Customers bolt their tools to this face of a robot's last axis.
- Datum: the tool face; depths run back from it.
- Tool side: ISO 9409-1-125-6-M10, so six M10 threads on a 125 mm circle, an 80 H7 recess, a 160 mm outside and a 10 mm dowel hole.
- Reducer side: an output with a 130 mm spigot, its end at 16 mm depth and its shoulder at 20.5.
- The output has twelve M10 threads on a 102 mm circle, at ±19° and ±41° about three lines 120° apart. A 10 mm dowel on the first line, at radius 49, stands out 15 mm and sets the angle.
- The output is hollow and full of grease.
- Nothing may stand proud of the tool face.
- Load: 210 kg, and 2,800 N m of twist at peak.
- 1,500 a year.

Two fixed bolt patterns have to share a disc 20 mm thick. It is turned from 42CrMo4 bar, then drilled, tapped, reamed and slotted on the mill.

The back has a 130 mm recess, 4 mm deep, that centres on the spigot. The twelve M10 heads sink 10.5 mm into the front, so they end below the tool face. Only 5.5 mm of metal is left under them, which is why I choose a strong steel. At about 48 kN a screw, friction holds 12 × 48 × 0.12 × 51 = 3,500 N m.

The spigot already centres the flange, so the dowel gets a radial slot, 12 × 10.1 mm, and sets only the angle. The output's first line points at one of the tool's threads, so each of the tool's threads falls midway between two heads, 19° from either. The 80 mm recess is 8 mm deep, and a 30 mm hole in its floor takes a press-in cap against the grease. Flange sealant on the output's end, and round each screw, keeps the grease out of the screw holes and the slot, which open at the tool face.

The model, in OpenSCAD:

```openscad
// Tool flange.

$fn = 96;
eps = 0.1;

CLEAR = 11;     // M10
HEAD = 16;      // ISO 4762
LEAD_IN = 0.5;  // chamfer on turned ends and bores

RV6_PILOT = 65;
J6_DOWEL = 49;
J6_CLOCK = 30;

TOOL_PILOT = 80;
FLANGE_D = 160;
FLANGE_THICK = 20;
BORE = 30;
CARRIER_FACE = -16;
TOOL_FACE = -8;

function polar(r, angle) = [r * cos(angle), r * sin(angle)];

function circle_of(r, count) = [for (k = [0 : count - 1]) polar(r, (180 + 360 * k) / count)];

// Three clusters of bolts, between a reducer's crankshafts.
function arcs_of(r, count, pitch) =
    [for (a = [0, 120, 240], k = [0 : count - 1]) polar(r, a + pitch * (k - (count - 1) / 2))];

OUT_BOLTS = concat(arcs_of(51, 2, 38), arcs_of(51, 2, 82));
TOOL_BOLTS = circle_of(62.5, 6);
TOOL_DOWEL = [polar(62.5, 60)];
BOLT_SUNK = 10.5;
TOOL_HOLE = 10;

// the carrier's spigot centres the flange, and its dowel clocks it in this slot
DOWEL_SLOT = [12, 10.1];

module lathe() {
    rotate_extrude($fn = 240)
        polygon([
            // outside
            [FLANGE_D / 2 - LEAD_IN, -FLANGE_THICK],
            [FLANGE_D / 2, -FLANGE_THICK + LEAD_IN],
            [FLANGE_D / 2, -LEAD_IN],
            [FLANGE_D / 2 - LEAD_IN, 0],
            // tool pilot
            [TOOL_PILOT / 2 + LEAD_IN, 0],
            [TOOL_PILOT / 2, -LEAD_IN],
            [TOOL_PILOT / 2, TOOL_FACE],
            // bore
            [BORE / 2 + LEAD_IN, TOOL_FACE],
            [BORE / 2, TOOL_FACE - LEAD_IN],
            [BORE / 2, CARRIER_FACE + LEAD_IN],
            [BORE / 2 + LEAD_IN, CARRIER_FACE],
            // carrier pilot
            [RV6_PILOT, CARRIER_FACE],
            [RV6_PILOT, -FLANGE_THICK + LEAD_IN],
            [RV6_PILOT + LEAD_IN, -FLANGE_THICK]
        ]);
}

module drill(spots, d, depth, head = 0, sunk = 0) {
    for (spot = spots)
        translate(spot) {
            translate([0, 0, -depth - eps])
                cylinder(d = d, h = depth + 2 * eps);
            if (sunk > 0)
                translate([0, 0, -sunk])
                    cylinder(d = head, h = sunk + eps);
        }
}

module dowel_slot() {
    x = (DOWEL_SLOT[0] - DOWEL_SLOT[1]) / 2;
    translate([J6_DOWEL, 0, CARRIER_FACE - eps])
        linear_extrude(-CARRIER_FACE + 2 * eps)
            hull()
                for (side = [-1, 1])
                    translate([side * x, 0])
                        circle(d = DOWEL_SLOT[1]);
}

difference() {
    lathe();

    // carrier
    rotate(J6_CLOCK) {
        drill(OUT_BOLTS, CLEAR, -CARRIER_FACE, HEAD + 1, BOLT_SUNK);
        dowel_slot();
    }

    // tool
    drill(TOOL_BOLTS, TOOL_HOLE, FLANGE_THICK);

    // dowel
    drill(TOOL_DOWEL, TOOL_HOLE, FLANGE_THICK);
}
```
